The left foot of our toy robot closes round a finished gear case. This job is the shell on the side toward the other foot. Datum: the foot's seam, w inward; (y, z) aft and up from the floor.

- Gear case: 4.8 mm bosses at (-27.5, 12) and (16, 12), from its wall at w = 10.4 to w = 12.5. Two more such bosses, at (-6, 16.1) and (-1.7, 24.5), end at w = 12.5 too and only need room.
- Gears: open below, up to w = 8.3. Tip radius is 8.2 on those two axes and 6.8 at (-13.5, 12).
- Wheels: 24 mm, on the same two axes, reaching w = 2.1.
- Motor housing: rises through the top, about y = -8 to 11 at z = 38.
- Shin: 5.95 mm peg at (15.5, 31); its 20.2 mm ear has its face at w = 15.95 and turns 3.0° forward and 2.4° back.
- Outer shell: 5 mm screw posts at (-46, 13), (-14.5, 30.1) and (35, 16.2).

The foot carries 2 N on hard floors and bumps into furniture. Yearly need: 200,000.

Gears that hang lower than a flat sole decide this shell. With the sole at z = 4 and 1.8 mm thick, its inside would cut into three gears. Three round bulges cover them, with 0.4 mm or more round the teeth. The lowest stands 2.05 mm off the floor, which is enough on hard floors only.

The shell is injection-moulded ABS, which takes knocks, and draws straight off the seam. Two windows 21 mm long and 2.9 mm deep let the wheels through, 0.8 mm clear of their inner faces.

Rings with 5 mm holes receive the gear case's bosses and stop 0.15 mm from its wall, so the case is carried on its axle lines.

The ankle hub ends at w = 15.7, 0.25 mm from the shin's ear, and has a 6.25 mm hole for the peg. The top is open from y = -10.5 to 12.6 for the motor housing. Screws enter from this hidden side through three 7.6 mm tubes that centre the outer shell's posts.

CAD program (FreeCAD, mm):

```python
"""Left foot inner. X runs aft (y) and Y up from the floor (z); the seam is at Z = 0 and the shell lies at negative Z, so Z = -w."""

import math
import FreeCAD as App
import Part
from FreeCAD import Vector

WALL, THIN = 1.8, 1.5  # large and small shells
DRAFT, PIN_DRAFT, SEAM_DRAFT = 1.0, 0.5, 2.5
PLAY = 0.25  # on the diameter of moulded pivots
CLEAR_D = 2.6
BOSS_D, WELL_D, TUBE_D, WELL_FLOOR, REGISTER = 5.0, 5.0, 7.6, 2.0, 1.0
RIB = 1.1
LEG_X, FOOT_X = 30, 31.5
ANKLE = (15.5, 31)
PIVOT_D = 6
TAKE_UP, PRESSED = 0.09, {ANKLE: 125}  # how far a pivot's hole stands off its axis, and the way, in degrees, in which its pin is pressed
ANKLE_EAR_D = 20
ANKLE_HUB_W = 14.2
THROAT = [(30, -18.3, 6, 8.6, 0.6), (35, -18.1, 6, 8.5, 0.6), (37.2, -17.2, 6, 7.7, 0.6)]  # the foot's neck, set back inside the instep so that the shin goes on from the side
FOOT = [(-49.4, 6.6, 15, 3, 0.66), (-48.6, 4, 19.8, 8.4, 0.67), (-45.8, 2, 24.4, 14, 0.71), (-40.5, 1, 29.2, 18.3, 0.75), (-31, 1, 33.6, 21.2, 0.77), (-24, 1, 34.4, 21.3, 0.77), (-17, 1, 33.8, 20.4, 0.77),
        (-6, 1, 33, 18.6, 0.8), (4, 1, 32.6, 17.8, 0.85), (16, 1, 32.6, 19, 0.86), (26, 1, 31, 20.4, 0.82), (32, 1, 27, 20.7, 0.78), (37.5, 1, 21.5, 19.5, 0.76), (41.2, 2, 15, 16.2, 0.75), (42.7, 4.4, 11.5, 10, 0.74)]
FOOT_CREST, SOLE_Z, BUMPER_CREST = 9.3, 4, -30
BUMPER = [(2.6, -48.8, 2, 20.6, 0.62), (5.6, -51.5, 5, 23.3, 0.62), (8.6, -52.9, 6, 24.5, 0.62), (13.5, -52.4, 2, 23.9, 0.62), (18.2, -51.3, -4, 22.9, 0.62), (20.2, -49, -9, 21.5, 0.62), (21.6, -44, -14, 17.8, 0.62)]
HEEL, HEEL_H = [(19, -2), (22, 10, 20), (29, 21, 12), (50, 27), (50, -2)], 0.6  # the raised bumper round the heel
FOOT_SCREWS = [(-46, 13), (-14.5, 30.1), (35, 16.2)]
AXLES = [(-27.5, 12), (16, 12)]
WHEEL_W = (-0.6, 11.8)
WINDOW_L = 21
MODULE = 0.5
PINION_Z = 8
SECOND_Z = 30
IDLER_Z = 26
AXLE_Z = 30
REAR_IDLER_RISE = 6.5
CROWN_LEAN = 27
GEAR_W = (-6.8, -3.3)
SHAFT_W = -11
CASE_WALL = 1.3
CASE_W = 7.6
MOTOR_D = 20.1


def turned(point, about, angle):
    a, du, dv = math.radians(angle), point[0] - about[0], point[1] - about[1]
    return about[0] + du * math.cos(a) - dv * math.sin(a), about[1] + du * math.sin(a) + dv * math.cos(a)


def toward(point, distance, angle):
    return turned((point[0] + distance, point[1]), point, angle)


def bearing(a, b):
    return math.degrees(math.atan2(b[1] - a[1], b[0] - a[0]))


def meeting(a, ra, b, rb, side):
    """The point ra from a and rb from b, to the left (1) or right (-1) of the line from a to b."""
    d = math.dist(a, b)
    return toward(a, ra, bearing(a, b) + side * math.degrees(math.acos((ra * ra + d * d - rb * rb) / (2 * ra * d))))


def outline(corners, grow=0.0):
    """A polygon of (u, v) or (u, v, radius), moved outward by grow."""
    points = [Vector(c[0], c[1], 0) for c in corners]
    hand = math.copysign(1, sum(a.cross(b).z for a, b in zip(points, points[1:] + points[:1])))
    ends, edges = [], []
    for k, corner in enumerate(corners):
        before = (points[k] - points[k - 1]).normalize()
        after = (points[(k + 1) % len(points)] - points[k]).normalize()
        bend = math.atan2(before.cross(after).z, before.dot(after))
        out = (before - after).normalize() * math.copysign(1, bend)
        point = points[k] + out * (hand * grow / math.cos(bend / 2))
        if len(corner) > 2 and corner[2]:
            radius = max(corner[2] + grow * math.copysign(1, bend * hand), 0.15)
            run = radius * math.tan(abs(bend) / 2)
            middle = point - (before - after).normalize() * (radius / math.cos(bend / 2) - radius)
            ends.append((point - before * run, middle, point + after * run))
        else:
            ends.append((point,))
    for this, following in zip(ends, ends[1:] + ends[:1]):
        if len(this) == 3:
            edges.append(Part.Arc(*this).toShape())
        edges.append(Part.LineSegment(this[-1], following[0]).toShape())
    return Part.Wire(edges)


def prism(corners, w0, w1, draft=DRAFT):
    """The outline at w0, narrowing toward w1 by the draft; a negative draft widens it."""
    taper = abs(w1 - w0) * math.tan(math.radians(draft))
    return Part.makeLoft([outline(corners).translated(Vector(0, 0, w0)), outline(corners, -taper).translated(Vector(0, 0, w1))], True, True)


def post(at, d, w0, w1, draft=PIN_DRAFT, edge=0.0):
    """A round boss, pin or hole of diameter d at w0, narrowing toward w1, where its edge may be broken."""
    r1, way = d / 2 - abs(w1 - w0) * math.tan(math.radians(draft)), math.copysign(1, w1 - w0)
    return spun([(0, w0), (d / 2, w0), *([(r1, w1 - way * edge), (r1 - edge, w1)] if edge else [(r1, w1)]), (0, w1)], at)


def spun(profile, at=(0, 0)):
    """A profile of (radius, w) turned about the pull."""
    face = Part.Face(Part.makePolygon([Vector(r, 0, w) for r, w in profile + profile[:1]]))
    return face.revolve(Vector(0, 0, 0), Vector(0, 0, 1), 360).translated(Vector(at[0], at[1], 0))


def bar(profile, u0=-60, u1=60):
    """A side profile of (v, w), carried across."""
    face = Part.Face(Part.makePolygon([Vector(u0, v, w) for v, w in profile + profile[:1]]))
    return face.extrude(Vector(u1 - u0, 0, 0))


def evenly(rows, count):
    """Rows at even steps, on curves that pass through the given ones and never overshoot them."""
    steps = [math.hypot(b[0] - a[0], max(abs(q - p) for p, q in zip(a[1:4], b[1:4]))) for a, b in zip(rows, rows[1:])]
    rates = [[(q - p) / h for p, q in zip(a, b)] for a, b, h in zip(rows, rows[1:], steps)]
    slopes = [rates[0], *([2 * p * q / (p + q) if p * q > 0 else 0 for p, q in zip(a, b)] for a, b in zip(rates, rates[1:])), rates[-1]]
    out = []
    for i in range(count):
        s, k = i * sum(steps) / (count - 1), 0
        while k < len(steps) - 1 and s > steps[k]:
            s, k = s - steps[k], k + 1
        t, h = s / steps[k], steps[k]
        out.append([(1 + 2 * t) * (1 - t) ** 2 * a + t * (1 - t) ** 2 * h * p + t * t * (3 - 2 * t) * b + t * t * (t - 1) * h * q for a, b, p, q in zip(rows[k], rows[k + 1], slopes[k], slopes[k + 1])])
    return out


def skin(rows, grow=0.0, along="v", open_ends=(False, False), crest=None, base=0.0):
    """Half of a smooth body over the seam, lofted through rows of (station, from, to, depth, fullness) and moved out by grow.
    Its sides and ends lean in by the seam's draft. An open end runs 1 past the body's, for the room inside a shell."""
    rows, wires, slant = evenly(rows, min(2 * len(rows) + 2, 24)), [], math.tan(math.radians(SEAM_DRAFT))
    first, last = rows[0][0], rows[-1][0]
    for k, (s, a0, a1, depth, full) in enumerate(rows):
        near, far = rows[max(k - 1, 0)], rows[min(k + 1, len(rows) - 1)]
        slopes = [(far[i] - near[i]) / (far[0] - near[0]) for i in (1, 2, 3)]
        fades = [max(0, 1 - abs(s - end) / min(12, (last - first) / 2)) ** 2 for end in (first, last)]
        shift = (-1 if open_ends[0] else -grow) * fades[0] + (1 if open_ends[1] else grow) * fades[1]
        g0, g1, gw = (grow * min(math.hypot(1, m), 1.5) + way * m * shift * (abs(m) < 1 or (1 / abs(m)) ** 2) for m, way in zip(slopes, (-1, 1, 1))) if grow else (0, 0, 0)
        middle = (a0 + a1) / 2 if crest is None else crest
        a0, a1, depth = min(a0 - g0, middle - 0.3 * (middle - a0)), max(a1 + g1, middle + 0.3 * (a1 - middle)), max(depth + gw, 0.3 * depth)
        shear, rise = slant * (1 - 2 * (s - first) / (last - first)), base + full * (depth - base)
        inset = min(slant * rise, 0.4 * (1 - full) * min(a1 - middle, middle - a0) + 0.05)
        poles = [(a0, base), (a0 + inset, rise), (middle + full * (a0 - middle), depth), (middle, depth), (middle + full * (a1 - middle), depth), (a1 - inset, rise), (a1, base)]
        poles = [Vector(a, s + shift + shear * w, w) if along == "v" else Vector(s + shift + shear * w, a, w) for a, w in poles]
        arch = Part.BSplineCurve()
        if crest:
            arch.buildFromPolesMultsKnots(poles, [4, 3, 4], [0, 1, 2], False, 3)
        else:
            arch.buildFromPolesMultsKnots(poles[:3] + poles[4:], [4, 2, 4], [0, 1, 2], False, 3)
        wires.append(Part.Wire([arch.toShape(), Part.LineSegment(poles[-1], poles[0]).toShape()]))
    return Part.makeLoft(wires, True, False, False, 8)


def room(rows, wall=WALL, **options):
    return skin(rows, -wall, base=-0.5, **options)


def height(solid, at):
    """How far the solid's top lies over the seam at a point."""
    line = Part.makeLine(Vector(at[0], at[1], -5), Vector(at[0], at[1], 60))
    return max(vertex.Z for vertex in solid.common(line).Vertexes)


def boss(at, d=BOSS_D, start=-1.0):
    return post(at, d, start, 36, -PIN_DRAFT)


def web(at, angle, length=9, start=0.6, wide=RIB):
    """A rib that ties a boss to the wall beside it."""
    return prism([turned((at[0] + u, at[1] + v), at, angle) for u, v in ((0, -wide / 2), (length, -wide / 2), (length, wide / 2), (0, wide / 2))], start, 36, draft=-PIN_DRAFT)


def well(at, reach=REGISTER):
    return post(at, WELL_D, reach + WELL_FLOOR, 45, -PIN_DRAFT)


def socket(at, reach=REGISTER):
    """The register and the screw's hole at the end of a tube."""
    r, top = BOSS_D / 2 + 0.08, reach + WELL_FLOOR + 0.5
    return spun([(0, reach - 3.5), (r + lean(3.5), reach - 3.5), (r, reach), (CLEAR_D / 2 + lean(2.5), reach), (CLEAR_D / 2, top), (0, top)], at)


def lean(depth, draft=DRAFT):
    return depth * math.tan(math.radians(draft))


def hole_for(pivot, way=1):
    """The middle of the hole in which a pivot's pin bears."""
    return toward(pivot, -way * TAKE_UP, PRESSED[pivot])


def centres(z1, z2):
    return MODULE * (z1 + z2) / 2


IDLERS = [toward(AXLES[0], centres(AXLE_Z, IDLER_Z), 0), toward(AXLES[1], centres(AXLE_Z, IDLER_Z), 180 - REAR_IDLER_RISE)]
SECOND = meeting(IDLERS[0], centres(PINION_Z, IDLER_Z), IDLERS[1], centres(PINION_Z, IDLER_Z), 1)
CROWN_AT = toward(SECOND, centres(PINION_Z, SECOND_Z), 90 - CROWN_LEAN)


def under_sole(z, draft):
    return bar([(-20, -2), (z - lean(2, draft), -2), (z + lean(30, draft), 30), (-20, 30)], -70, 60)


off = FOOT_X - LEG_X  # from the leg's seam to the foot's
lengthwise, hub_w = dict(along="u", crest=FOOT_CREST), ANKLE_HUB_W + off
inside, throat = room(FOOT, **lengthwise), [(v, u0, u1, depth + off, full) for v, u0, u1, depth, full in THROAT]
case_w, shaft_end = CASE_W + CASE_WALL + off, -SHAFT_W + 0.35 + off
covers = [(AXLES[0], AXLE_Z), (AXLES[1], AXLE_Z), (IDLERS[0], IDLER_Z + 0.6)]
cover_w = -GEAR_W[0] + off + 0.6

form = skin(FOOT, **lengthwise).fuse([skin(BUMPER, crest=BUMPER_CREST), skin(throat)]).removeSplitter()
form = form.fuse(skin(FOOT, HEEL_H, **lengthwise).common(prism(HEEL, -1, 30, draft=3))).removeSplitter()
form = form.cut([under_sole(SOLE_Z, SEAM_DRAFT), post(ANKLE, ANKLE_EAR_D + 1.2, hub_w, 30, -DRAFT)])
form = form.fuse([post(ANKLE, 13.8, 0, hub_w, 3), *[post(at, MODULE * z + 5.1, 0, cover_w + 1.4, 2, 0.6) for at, z in covers]]).removeSplitter()
form = form.fuse(post(FOOT_SCREWS[1], TUBE_D + 0.2, 0, 17.2)).removeSplitter()
form = form.cut([well(at) for at in FOOT_SCREWS])

hollow = inside.fuse([room(BUMPER, crest=BUMPER_CREST), room(throat, THIN, open_ends=(True, True))]).removeSplitter()
hollow = hollow.cut([under_sole(SOLE_Z + WALL, DRAFT), post(ANKLE, ANKLE_EAR_D + 1.2 + 2 * THIN, hub_w - THIN, 30, -DRAFT)])
hollow = hollow.fuse([post(ANKLE, 10.8, -0.5, hub_w - THIN, 3), post(hole_for(ANKLE), PIVOT_D + PLAY, 0, hub_w + 1, 0)]).removeSplitter()
hollow = hollow.fuse([post(at, MODULE * z + 2.8, -0.5, cover_w, 2) for at, z in covers]).removeSplitter()
hollow = hollow.fuse(prism([(-10.5, 40), (-10.5, 28.6), (12.6, 28.6), (14, 40)], -0.5, MOTOR_D / 2 + CASE_WALL + 0.5 + off)).removeSplitter()  # the motor's way up into the shin
window_w = -WHEEL_W[0] + 0.8 + off
hollow = hollow.fuse([prism([(u + way * (WINDOW_L / 2 + wide), v) for way, wide, v in ((-1, 0, -2), (1, 0, -2), (1, 0, SOLE_Z + 0.9), (1, 1.5, SOLE_Z + 3), (-1, 1.5, SOLE_Z + 3), (-1, 0, SOLE_Z + 0.9))], -0.5, window_w) for u, _ in AXLES]).removeSplitter()
hollow = hollow.cut([post(at, BOSS_D + 2.6, case_w + 0.15, 30, -2) for at in AXLES])  # these carry the gear case
hollow = hollow.fuse([*[post(at, BOSS_D + 0.2, 0, max(shaft_end + 0.3, height(inside, at) - 0.5)) for at in AXLES], post(CROWN_AT, BOSS_D + 0.7, 0, shaft_end + 0.15)]).removeSplitter()
ties = [web(at, angle, start=0.1) for at, angle in zip(FOOT_SCREWS[::2], (170, 25))]
hollow = hollow.cut([*[boss(at, TUBE_D) for at in FOOT_SCREWS], *ties])
hollow = hollow.fuse([socket(at) for at in FOOT_SCREWS]).removeSplitter()

result = form.cut(hollow).removeSplitter().mirror(Vector(0, 0, 0), Vector(0, 0, 1))
Part.show(result)
```
